Torque of up to 0.32 N m must pass from a dry motor coupling to a wet paddle wheel through this part, of which a pool robot has two, or 6,000 a year. From the floor of the wheel hub's blind 6 mm bore, an M3 set screw bears at 6.7 mm, the bore ends at 19.3, a 6 mm plain bush lies from 20.1 to 26.1, two rubber seal lips touch at 28.5 and 31.7, and the coupling has a slot 3.3 mm wide from 35.2 to 39.7 mm. The part is pushed in from the coupling's side, through seal and bush, then moves 0.7 mm either way along its axis with the wheel, in chlorinated water.

The rubber lips rule the shape: nothing sharp may pass them on the way in, or reach them in use. The leading end tapers over 1.5 mm. The set screw's flat lies in a waist 5 mm across with a cone at each end, so its edges and any burr stay below the 5.97 mm running surface.

At the other end a tang 3 mm thick and 5 mm long enters the coupling by 3.5 mm. Its flats begin at 33.7 mm, so 1.3 mm remains to the nearer lip when the wheel has moved as far as it can from the coupling. The length of 38.7 mm leaves 1 mm to the slot's floor, more than the 0.7 mm of float.

The tang is the weakest section: 320 / (0.246 × 6 × 3²) = 24 N/mm² in torsion, far below the yield of 316. The shaft is turned from bar, milled for flat and tang, and ground where bush and seal run.

The model, in build123d:

```python
"""Drive shaft. A waist with a flat for the hub's set screw, and a tang for the coupling. On the way in, only cones lead the seal's lips from one diameter to the next; in use they run on the cylinder."""

import math
from build123d import *

HUB_BORE_Z = -11
SET_SCREW_Z = -4.5
SHAFT_BORE, SHAFT_D = 6, 5.97  # 6 h9, for a 6 x 8 flanged bush and a 6 x 16 x 5 lip seal
SHAFT_L = 38.7
TANG_T = 3
TANG_L = 5
WAIST_D, WAIST_L, WAIST_CONE, SHAFT_FLAT, FLAT_L = 5, 4.4, 1.8, 2, 4  # the set screw's flat lies in a waist, below the seal's lip
SHAFT_LEAD, SHAFT_EDGE = (0.6, 1.5), 0.4  # the lead-in spares the seal's lip


def tan(angle):
    return math.tan(math.radians(angle))


def half_section(*points):
    """A closed outline of (radius, height) points, to revolve about z."""
    with BuildSketch(Plane.XZ) as section:
        with BuildLine():
            Polyline(*points, close=True)
        make_face()
    return section.sketch


UP, DOWN, BOTH_WAYS = ((Align.CENTER, Align.CENTER, z) for z in (Align.MIN, Align.MAX, Align.CENTER))
SHAFT_SEAT = HUB_BORE_Z - (SHAFT_BORE / 2 - SHAFT_D / 2 + SHAFT_LEAD[0]) / tan(70)  # where the shaft's end stops on the drill's cone
WAIST_Z = SET_SCREW_Z - SHAFT_SEAT

r, low, high = SHAFT_D / 2, WAIST_Z - WAIST_L / 2, WAIST_Z + WAIST_L / 2
with BuildPart() as shaft:
    revolve(half_section((0, 0), (r - SHAFT_LEAD[0], 0), (r, SHAFT_LEAD[1]), (r, low - WAIST_CONE), (WAIST_D / 2, low), (WAIST_D / 2, high), (r, high + WAIST_CONE),
                         (r, SHAFT_L - SHAFT_EDGE), (r - SHAFT_EDGE, SHAFT_L), (0, SHAFT_L)), Axis.Z)
    with Locations((SHAFT_FLAT, 0, WAIST_Z)):
        Box(SHAFT_D, SHAFT_D, FLAT_L, align=(Align.MIN, Align.CENTER, Align.CENTER), mode=Mode.SUBTRACT)
    with Locations((0, 0, SHAFT_L)), GridLocations(TANG_T + SHAFT_D, 0, 2, 1):
        Box(SHAFT_D, SHAFT_D, TANG_L, align=DOWN, mode=Mode.SUBTRACT)

result = shaft.part
```
